- Keeps dirt and knocks off a motor's power contacts in transit and storage, until the cable is plugged in. It is put on and pulled off by hand.
- Datum: top face of the receptacle's base, z = 0, upward positive.
- Base: 28 x 17.5 mm.
- Shroud round the contacts: 14.8 x 11.4 outside, corners R0.8, 4.2 high. No contact stands higher.
- Four screw heads, 3.5 across, at the corners of a 24 x 13.4 rectangle; they rise to z = 0.7.
- Room above the base: 10 mm.
- It must stay on when the motor is turned over.

It should hold by its own stretch, with no latch, so I mould it in TPE. The hollow is 14.5 x 11.1 mm at its mouth, 0.15 smaller than the shroud on each side, and it narrows by 1° inward, so it grips harder as it goes on. At 4.3 mm deep it clears the shroud's top by 0.1.

A plate of 28.4 x 18 mm covers the whole base and gives the fingers an edge to pull. The screw heads would hold it up by 0.7 mm, so four pockets, 3.6 across and 0.8 deep, go over them.

Above the plate a dome leans in by 14° and ends in a low crown, 5.7 mm up in all. That leaves 1.4 mm of roof over the middle of the hollow, less toward its edges, and about 1 mm of wall beside it. Both hollow and pockets open downward, so the mould needs no slides.

The part in CadQuery (millimetres):

```python
"""Power cap."""

import math
import cadquery as cq

DRAFT = 1
POWER_SHROUD = (14.8, 11.4, 4.2)
POWER_SCREWS = (24, 13.4)
POWER_CAP, POWER_DOME, POWER_CROWN = (28.4, 18, 1.7), (18.4, 14.4, 3.2), (11.5, 7, 0.8)
BASE_R = 1.6
SHROUD_R = 0.8
DOME_R = 2
DOME_SLOPE = 14
DOME_EDGE = 0.6
CAP_GRIP = 0.3
HEAD_POCKET = (3.6, 0.8)  # the power cap goes over the heads of the screws


def tan(degrees):
    return math.tan(math.radians(degrees))


def rounded(width, height, radius):
    return cq.Sketch().rect(width, height).vertices().fillet(radius).reset()


def cap(plate, dome, crown, shroud):
    lean = dome[2] * tan(DOME_SLOPE)
    top = plate[2] + dome[2]
    body = (
        cq.Workplane("XY")
        .placeSketch(rounded(*plate[:2], BASE_R))
        .extrude(plate[2], taper=DRAFT)
        .faces(">Z")
        .edges()
        .fillet(0.3)
    )
    body = body.union(
        cq.Workplane("XY", origin=(0, 0, plate[2]))
        .placeSketch(rounded(*dome[:2], DOME_R))
        .extrude(dome[2], taper=DOME_SLOPE)
    )
    body = body.union(
        cq.Workplane("XY", origin=(0, 0, top))
        .placeSketch(
            rounded(dome[0] - 2 * lean, dome[1] - 2 * lean, DOME_R - lean),
            rounded(*crown[:2], 1).moved(cq.Location(cq.Vector(0, 0, crown[2]))),
        )
        .loft(ruled=True)
    )
    body = body.edges(
        cq.selectors.BoxSelector(
            (-plate[0], -plate[1], top - 0.01), (plate[0], plate[1], top + 0.01)
        )
    ).fillet(DOME_EDGE)
    # the hollow grips the shroud
    hollow = (
        cq.Workplane("XY")
        .placeSketch(rounded(shroud[0] - CAP_GRIP, shroud[1] - CAP_GRIP, SHROUD_R))
        .extrude(shroud[2] + 0.1, taper=DRAFT)
    )
    return body.cut(hollow)


pockets = (
    cq.Workplane("XY")
    .rarray(*POWER_SCREWS, 2, 2)
    .circle(HEAD_POCKET[0] / 2)
    .extrude(HEAD_POCKET[1], taper=DRAFT)
)
lid = cap(POWER_CAP, POWER_DOME, POWER_CROWN, POWER_SHROUD).cut(pockets)

result = lid
```
